The referee stops our fighting robot with a small toggle switch behind its head. The bare lever is too thin to find in a hurry, so it needs a cap. One a year.

Datum is the lever's pivot, with the lever pointing up. The lever is a plain rod, 3 mm in diameter, and ends 12 mm above the pivot. It leans 12° to the left or right. The switch's threaded neck, 6 mm across, ends 2.8 mm above the pivot and must stay clear at both ends of the throw. In front, the edge of the head's side plate comes to within 8.5 mm of the lever's axis.

Expect a finger's push of about 10 N from the side, and the odd fall. The lever has no thread or groove to hold on to.

A finger should find the cap at once, so I make it a block of 13 x 12 mm, with a rim on top that stands out by 1 mm all round and gives the fingertip an edge. The rim is 14 mm deep, so it reaches 7 mm forward and passes the head's plate by at least 1.5 mm.

The block starts 6 mm above the pivot. Leaning by 12°, its lower edge dips to 6 cos 12° - 6.5 sin 12° = 4.5 mm, still 1.7 mm above the switch's neck.

The smooth lever leaves glue as the simplest hold. A blind bore of 3.3 mm takes its last 6 mm, with 0.15 mm all round for the glue, and 4.5 mm of solid material lies over its end.

For a single piece a mould makes no sense. Black PA12, sintered from powder, needs no tooling and is tough enough for falls.

The part in build123d (millimetres):

```python
"""Switch cap."""

from functools import cache
from build123d import *

SWITCH_LEVER = 12
LEVER_D = 3
ON_BASE = (Align.CENTER, Align.CENTER, Align.MIN)


@cache
def make_switch_cap():
    """The origin is the lever's pivot."""
    with BuildPart() as cap:
        with Locations((0, 0, 6)):
            Box(13, 12, 9, align=ON_BASE)
        with Locations((0, 0, 15)):
            Box(15, 14, 1.5, align=ON_BASE)
        fillet(edges().filter_by(Axis.Z), 1)
        Cylinder(LEVER_D / 2 + 0.15, SWITCH_LEVER, align=ON_BASE, mode=Mode.SUBTRACT)
    return cap.part


result = make_switch_cap()
```
